A drone's arm folds upward for transport about this pin, by hand, several times a day.

Measured along the pin from the middle of the joint:

- The fixed fork has two ears, from 11.65 to 30 mm on each side, bored 12.02 mm.
- The arm's tongue turns between them in two bronze bushes of 12.03 mm bore, 23 mm wide over their flanges.
- In flight at full thrust the arm presses on the pin with 5.1 kN, square to it.
- The pin must not work its way out through vibration, yet must come out in the workshop when an arm is changed.
- There is 10 mm of room beyond each ear.
- Rain and dust; no regular greasing.

320 a year.

Bronze turns on this pin in wet dust, so it needs a hard, smooth surface that doesn't rust. I turn it from 420 stainless, harden it to about 48 HRC and grind the shank to 11.98 mm. That leaves 0.04 mm of play in the ears and 0.05 mm in the bushes.

Strength isn't the limit. In double shear, 5.1 kN gives 23 MPa. Taking the ears' reaction at their middles, bending is 38 N m, or about 230 MPa, far below what hardened 420 bears.

An 18 mm head, 3 mm thick, stops the pin on one side. On the other, a 10 mm groove 1.3 mm wide takes a standard E-clip. It starts 60.2 mm from the head, so the clip seats just clear of the 60 mm fork. The pin is 64.5 mm long under the head, and its 0.8 mm end chamfer leads it through both bushes.

CAD program (FreeCAD, mm):

```python
"""Hinge pin. z = 0 is the underside of its head, which lies 30 mm from the middle of the joint."""

import FreeCAD as App
import Part
from FreeCAD import Vector

LEAD_IN = 0.8
KNUCKLE_W = 60
HINGE_D = 12


def pin_sizes(d, grip, groove):
    """A headed pin along -z with an E-clip groove (diameter, width) just past its grip."""
    return dict(d=d, head=round(d) + 6, head_t=3, grip=grip + 0.2, groove=groove, length=grip + 4.5)


HINGE_PIN = pin_sizes(HINGE_D - 0.02, KNUCKLE_W, (10, 1.3))  # DIN 6799 groove 10


def headed_pin(d, head, head_t, grip, groove, length):
    r = d / 2
    groove_end = grip + groove[1]
    pin_head = Part.makeCylinder(head / 2, head_t)
    shank = Part.makeCylinder(r, grip, Vector(0, 0, -grip))
    neck = Part.makeCylinder(groove[0] / 2, groove[1], Vector(0, 0, -groove_end))
    end = Part.makeCylinder(r, length - LEAD_IN - groove_end, Vector(0, 0, LEAD_IN - length))
    lead_in = Part.makeCone(r - LEAD_IN, r, LEAD_IN, Vector(0, 0, -length))
    return pin_head.multiFuse([shank, neck, end, lead_in]).removeSplitter()


result = headed_pin(**HINGE_PIN)
Part.show(result)
```
